Please design the rod that keeps the travelling nuts of a small screw drive from turning. It stands between two aluminium plates whose facing sides are 40.5 mm apart; take the lower one as datum.

- Lower plate 2 mm thick, upper plate 1.5 mm. Both have a 1.5 mm hole, opening to 2 mm over the last 0.25 mm at the outer face. Nothing may stand out beyond either plate.
- Nuts: forked, with slots 2.6 mm wide.
- A buffer spring at each end, 2.1 mm inside, 3.5 mm outside and 5.5 mm long, must stay at its plate.

A nut's torque, at most 17 mN·m, is shared by two rods 11.1 mm apart, and two neighbouring nuts may bear on one rod. The springs try to part the plates with up to 49 N a rod, and the rod must hold them together. Greased, indoors. 750 a year.

Turned and ground from stainless steel 304, the rod is 2.5 mm across where the nuts slide, which leaves 0.1 mm in their slots.

At each end it steps down to a 2 mm neck, 5.5 mm long. The spring fits over the neck with 0.1 mm to spare, but cannot pass the 2.5 mm shoulder, so it stays at its plate without another part.

Beyond the necks, 1.48 mm spigots go through the plates and are riveted into the countersinks, flush outside. They tie the plates: 49 N on 1.72 mm² is 28 MPa. The program draws them as riveted, with 1.98 mm heads that would not enter the 1.5 mm holes. They are turned straight, 2.15 mm long below and 1.65 mm above: the extra 0.15 mm fills the countersink and the play in the hole, and whatever still stands out is dressed flush.

Side load is small. 17 mN·m over 11.1 mm is 1.5 N, or 3 N from two nuts, and at mid-span that bends the rod with about 20 MPa and moves it by about 0.01 mm. Both necks are alike; only the spigots differ, to suit the two plates.

The part in CadQuery (millimetres):

```python
"""Guide rod, drawn as riveted. Its spigots are turned straight and 0.15 longer than the plates are thick."""

import cadquery as cq

BOND = 0.02
GEAR_Z = (110.5, 112.5)
TOP_Z = (153, 154.5)
ROD_D = 2.5
ROD_NECK, ROD_SPIGOT, RIVET_D = 2, 1.5, 2  # a buffer lies captive on each neck; the spigots are riveted flush in the plates
BUFFER = (0.7, 3.5, 5.5)  # wire, outside, length; 0.1 free on its neck. A pair stalls a drive short of solid; one alone may go solid and takes no set


def turned(points):
    """A half section in radius and z."""
    return cq.Workplane("XZ").polyline(points).close()


RIVET_H = (RIVET_D - ROD_SPIGOT) / 2
SPAN = TOP_Z[0] - GEAR_Z[1]
ROD_ENDS = (GEAR_Z[1] - GEAR_Z[0], TOP_Z[1] - TOP_Z[0])


def rod_section(spigots, lift):
    """The half section of a guide rod; each spigot is given as radius and distance from its shoulder, from its end inward. lift lengthens the lower neck."""
    low, high = ([*spigot, (ROD_NECK / 2, 0), (ROD_NECK / 2, -neck), (ROD_D / 2, -neck)] for spigot, neck in zip(spigots, (BUFFER[2] + lift, BUFFER[2])))
    return turned([(r, -z) for r, z in low] + [(r, SPAN + z) for r, z in reversed(high)])


lift = 0

r = (ROD_SPIGOT - BOND) / 2
guide = rod_section(
    [[(0, end), (r + RIVET_H, end), (r, end - RIVET_H), (r, 0)] for end in ROD_ENDS], lift
).revolve(360, (0, 0, 0), (0, 1, 0))

result = guide
```
